A dancing toy of 340 g shuffles sideways on small wheels under its feet, two to a foot. Design the wheel.

It turns with a 2 mm steel pin, 16 mm long, that runs in slots in the sole and must not creep along the wheel. The pin's centre lies 2.4 mm above the sole's underside. The sole has to stand at least 3.5 mm off the table. The opening round the wheel is 13.2 mm long, and 5.6 mm is free between the bridges that carry the pin.

Often one foot carries everything, about 1.7 N a wheel. It should run quietly, not scratch furniture, and not skate forward or back. Four a toy makes 800,000 a year.

Quiet running and grip fore and aft ask for a soft tread, and at 1.7 N a wheel can be soft right through. So it is one TPE moulding, with no tyre to fit.

The diameter is 12.5 mm: 6.25 − 2.4 leaves the sole 3.85 mm off the table with no load on the wheel, and the opening keeps 0.35 mm at each end. The width is 5 mm, 0.3 mm clear of each bridge.

Under load a 12 mm wheel would be too small. TPE of 70 Shore A has a modulus of about 5.5 MPa, or 7.3 MPa in Hertz's formula, and the tread meets the table much like a ball of 5 mm radius. At 1.7 N it sinks by the cube root of 9 × 1.7² / (16 × 5 × 7.3²), about 0.2 mm. On a 12 mm wheel the sole would then stand 3.4 mm off the table, 0.1 mm short. At 12.5 mm, 6.25 − 2.4 − 0.2 leaves 3.65 mm.

The bore is 1.91 mm, so it grips the 2 mm pin by stretch alone. The hub keeps the full 5 mm width for that grip. Between hub and rim the web is only 2 mm thick, which saves material and cooling time.

The tread falls about 0.3 mm from its middle to each edge. That lets it leave both mould halves and puts the parting line round the crown.

CAD program (FreeCAD, mm):

```python
"""Roller."""

import math
import FreeCAD as App
import Part
from FreeCAD import Vector

TIGHT = 0.03
PIN_D = 2
ROLLER_D = 12.5  # the soft tread sinks about 0.2 under load
ROLLER_W = 5


def sin(degrees):
    return math.sin(math.radians(degrees))


def cos(degrees):
    return math.cos(math.radians(degrees))


def tan(degrees):
    return math.tan(math.radians(degrees))


def polar(centre, radius, angle):
    return Vector(centre[0] + radius * cos(angle), 0, centre[1] + radius * sin(angle))


def arc(centre, radius, start, end):
    """An arc in the XZ plane."""
    return Part.Arc(*[polar(centre, radius, a) for a in (start, (start + end) / 2, end)]).toShape()


r, w, bore = ROLLER_D / 2, ROLLER_W / 2, (PIN_D - 3 * TIGHT) / 2
half = [(bore, w), (bore + 1.5, w), (bore + 1.6, 1), (r - 2.1, 1), (r - 2, w)]

# The tread: two slopes that meet in a rounded crown, with rounded shoulders
slope = math.degrees(math.atan2(0.31, w))
shoulder = r - 0.3 - 0.8 * tan((90 - slope) / 2)
low = arc((shoulder, 0.8 - w), 0.8, -90, -slope)
crown = arc((r + 0.01 - 3 / cos(slope), 0), 3, -slope, slope)
high = arc((shoulder, w - 0.8), 0.8, slope, 90)

half.append((shoulder, w))
points = [Vector(x, 0, z) for x, z in half[::-1]] + [Vector(x, 0, -z) for x, z in half]
edges = [
    low,
    Part.makeLine(low.valueAt(low.LastParameter), crown.valueAt(crown.FirstParameter)),
    crown,
    Part.makeLine(crown.valueAt(crown.LastParameter), high.valueAt(high.FirstParameter)),
    high,
    *Part.makePolygon(points).Edges,
]
profile = Part.Face(Part.Wire(edges))
roller = profile.revolve(Vector(0, 0, 0), Vector(0, 0, 1), 360)

result = roller
Part.show(result)
```
